Twelve of these tension members, with twelve of another shape, hold a rover wheel's rim to its hub. Each starts in a 3 mm hole through a 4 mm hub flange, parallel to the axle, and is held at the flange's inner face. It leaves on the outer side, where the hole is countersunk to 5.3 mm; on the inner face it is countersunk to 3.9 mm, both at 90°. It ends in an M2.5 ball nut whose centre lies 75 mm outward from that inner face and 212 mm across from the hole. The nut's thread reaches from 4.3 mm before its centre to 3 mm beyond. The pull is set to 500 N and may rise to about 970 N, an estimate still to be tested. Wet grit gets everywhere. With four wheels a rover, 96 are made a year.

A thin member that only pulls can be plain wire. I take hard-drawn 304 stainless, 2.2 mm thick, which stands wet grit without a coating.

One end is upset to a 4.6 mm head that bears on the flange's inner face. After 2.7 mm the wire bends through 72° at a centreline radius of 2.6 mm. The bend begins at the foot of the countersink, so it rests against metal and does not stand free. From there it runs straight for 222 mm to the nut's centre.

The M2.5 thread is rolled up from the wire, so it still passes the 3 mm hole when the spoke is threaded in tip first. Its core is the weakest section: 970 N on 2.98 mm² is 325 MPa, which is why soft wire won't do.

The thread is 12 mm long and ends 4 mm past the nut's centre. That leaves 3.7 mm on the hub side for tightening.

The model, in CadQuery:

```python
"""Outer spoke."""

import math
import cadquery as cq

PANEL_T = 1
FLOOR_R = 225
SLOT_TURN = 5
SLOT_Z = 91
SEAT_T = 3
SEAT_HOLE = 8
SPOKE_D = 2.2
SPOKE_BEND_R = 2.6
SPOKE_LEAD = 60
SPOKE_THREAD_D, SPOKE_THREAD = 2.5, 12  # rolled up from the wire
SPOKE_HEAD_D, SPOKE_HEAD_H, SPOKE_LEG, SPOKE_PAST = 4.6, 1.8, 2.7, 4
NUT_BALL_D = 9
FLANGE_GAP = 32
SPOKE_PCD = 95


def sin(a):
    return math.sin(math.radians(a))


def cos(a):
    return math.cos(math.radians(a))


def polar(r, a, across=0):
    return (r * cos(a) - across * sin(a), r * sin(a) + across * cos(a))


SLOT_Y = FLOOR_R * math.tan(math.radians(SLOT_TURN))
SEAT_R = FLOOR_R + PANEL_T
NUT_AT = cq.Vector(*polar(SEAT_R + SEAT_T + math.sqrt(NUT_BALL_D**2 - SEAT_HOLE**2) / 2, -SLOT_TURN, SLOT_Y), SLOT_Z)


def spoke_shape():
    """The angle of its bend, and the straight up to the nut.
    An outer spoke has its elbow outside the flange."""
    r, reach = SPOKE_BEND_R, math.dist(polar(SPOKE_PCD / 2, SPOKE_LEAD), (NUT_AT.x, NUT_AT.y))
    ahead, aside = NUT_AT.z - FLANGE_GAP / 2 - SPOKE_LEG, reach - r
    straight = math.sqrt(ahead**2 + aside**2 - r**2)
    return math.degrees(math.atan2(aside, ahead) + math.atan2(r, straight)), straight


angle, straight = spoke_shape()
bend_x, bend_z = SPOKE_BEND_R * (1 - cos(angle)), SPOKE_LEG + SPOKE_BEND_R * sin(angle)
tip_x = bend_x + (straight + SPOKE_PAST) * sin(angle)
tip_z = bend_z + (straight + SPOKE_PAST) * cos(angle)

path = (
    cq.Workplane("XZ")
    .moveTo(0, 0)
    .lineTo(0, SPOKE_LEG)
    .tangentArcPoint((bend_x, bend_z), relative=False)
    .lineTo(tip_x, tip_z)
)
tip = cq.Plane(origin=(tip_x, 0, tip_z), xDir=(0, 1, 0), normal=(sin(angle), 0, cos(angle)))

head = cq.Workplane("XY").circle(SPOKE_HEAD_D / 2).extrude(-SPOKE_HEAD_H)
thread = cq.Workplane(tip).circle(SPOKE_THREAD_D / 2).extrude(-SPOKE_THREAD)
spoke = cq.Workplane("XY").circle(SPOKE_D / 2).sweep(path).union(head).union(thread)

result = spoke
```
